One lamp on a storage array's backplane has to show at the front of a disk tray, over 200 mm away, without wiring. Use the tray's front face and mid-height as datum.

The lamp shines forward at 4.2 mm up, on to a rear end 215 back. The light must come out at 7.7 down, 0.3 behind the front face, through an opening 2.6 wide and 3.2 high.

Between the two, the part lies in the inner face of a plastic rail, flush with it, and may use up to 1.6 mm of its depth. Disk screws with 7.2 mm heads pass through the rail 6.45 down, the first of them 74.5 back. Another guide, 2.2 high, runs along the rail at 7.7 up. The rail's foot and the tray's head need a straight run ahead of 57 back. The rail can be holed to hold the part, with 1.9 mm of thickness behind it. Indoor use; 200,000 a year.

The rail gives little depth, so the guide is a bar 1.6 mm thick and 2.2 mm high, moulded in clear polycarbonate from a polished tool. It keeps light in by reflection at its smooth sides, and needs no coating.

The path has to change height somewhere. Running low past the disk screws is impossible, so it climbs between 61 and 77 mm back, after the rail's foot, and passes about 2.4 mm clear of the first screw's head. The slope is 37 degrees, with bends of 6 mm radius, nearly three times the bar's height, to limit the light lost there. The rear run at 4.2 up leaves 1.3 mm to the other guide.

Three 1.5 mm studs, at 105, 150 and 195 mm back, go through the rail and are heat-staked to 2.8 mm heads. The heads are 0.7 mm high and lie in recesses 0.9 mm deep in the rail's outer face, which leave 1 mm of the rail's 1.9 mm under them. The program shows the guide as staked; it is moulded with plain 1.5 mm studs 3.4 mm long, whose ends hold the plastic for the heads. They all sit on the straight rear run, so the front end stays free to follow its channel. The front tip has a 0.3 mm chamfer to help it in.

CAD program (OpenSCAD, mm):

```openscad
// Lower light guide, shown with its studs already staked.

$fn = 96;
eps = 0.01;

DRAFT = 0.5;
WIDTH = 108;
SIDE = WIDTH / 2;
RECESS_DEPTH = 0.3;
RAIL_END = 215;
RAIL_GAP = 102.2;
LEFT_RAIL = 2.3;
INNER = LEFT_RAIL - SIDE + RAIL_GAP;
LIGHT_X = [INNER, 52.1];
LIGHT_HIGH = 2.2;
LIGHT_Z = 7.7;
LIGHT_LOW_Z = 4.2;
LIGHT_R = 6;
LIGHT_TIP = 0.3;
LOWER_LIGHT = [[RECESS_DEPTH, -LIGHT_Z], [61, -LIGHT_Z], [77, LIGHT_LOW_Z], [RAIL_END, LIGHT_LOW_Z]];
STUD_Y = [105, 150, 195];
STUD_D = 1.5;
STUD_LENGTH = 1;
STAKE_D = 2.8;
STAKE_HIGH = 0.7;

module along(x) {
    translate([x, 0, 0]) children();
}

function narrowing(x) = (LIGHT_X[1] - x) * tan(2 * DRAFT);

// The drafted cross-section of the strip, square to its line at a point.
// lean drafts an end face: 1 at the start, -1 at the end.
function band(y, z, angle = 0, lean = 0, inset = 0) = [
    for (corner = [[0, -1], [1, -1], [1, 1], [0, 1]])
        let (
            x = LIGHT_X[corner[0]] + inset * (1 - 2 * corner[0]),
            w = corner[1] * (LIGHT_HIGH / 2 - narrowing(x) - inset)
        )
        [x, y - w * sin(angle) + lean * narrowing(x), z + w * cos(angle)]
];

// A four-cornered face as two triangles
function halves(face) = [
    [face[0], face[1], face[2]],
    [face[0], face[2], face[3]]
];

// Skin over a row of four-cornered sections
module loft(sections) {
    last = len(sections) - 1;
    polyhedron(
        points = [for (section = sections) each section],
        faces = [
            each halves([3, 2, 1, 0]),
            for (i = [0 : last - 1], k = [0 : 3])
                let (next = (k + 1) % 4)
                each halves([4 * i + k, 4 * i + next, 4 * (i + 1) + next, 4 * (i + 1) + k]),
            each halves([for (k = [0 : 3]) 4 * last + k])
        ]
    );
}

// A strip of even width along a line with round bends
module guide() {
    start = LOWER_LIGHT[0];
    bend1 = LOWER_LIGHT[1];
    bend2 = LOWER_LIGHT[2];
    end = LOWER_LIGHT[3];
    turn = atan2(bend2[1] - bend1[1], bend2[0] - bend1[0]);
    run = LIGHT_R * tan(turn / 2);
    steps = ceil($fn * turn / 360);

    // The ends of the strip are drafted too
    loft([
        band(start[0], start[1], lean = 1, inset = LIGHT_TIP),
        band(start[0] + LIGHT_TIP, start[1], lean = 1),
        for (i = [0 : steps])
            let (a = turn * i / steps)
            band(bend1[0] - run + LIGHT_R * sin(a), bend1[1] + LIGHT_R * (1 - cos(a)), a),
        for (i = [0 : steps])
            let (a = turn * (1 - i / steps))
            band(bend2[0] + run - LIGHT_R * sin(a), bend2[1] - LIGHT_R * (1 - cos(a)), a),
        band(end[0], end[1], lean = -1)
    ]);
}

module studs() {
    for (y = STUD_Y)
        translate([0, y, LOWER_LIGHT[3][1]]) rotate([0, 90, 0]) children();
}

module pins() {
    along(LIGHT_X[1] - eps) studs() cylinder(d = STUD_D, h = STUD_LENGTH + 2 * eps);
}

module stakes() {
    along(LIGHT_X[1] + STUD_LENGTH) studs() cylinder(d = STAKE_D, h = STAKE_HIGH);
}

union() {
    guide();
    pins();
    stakes();
}
```
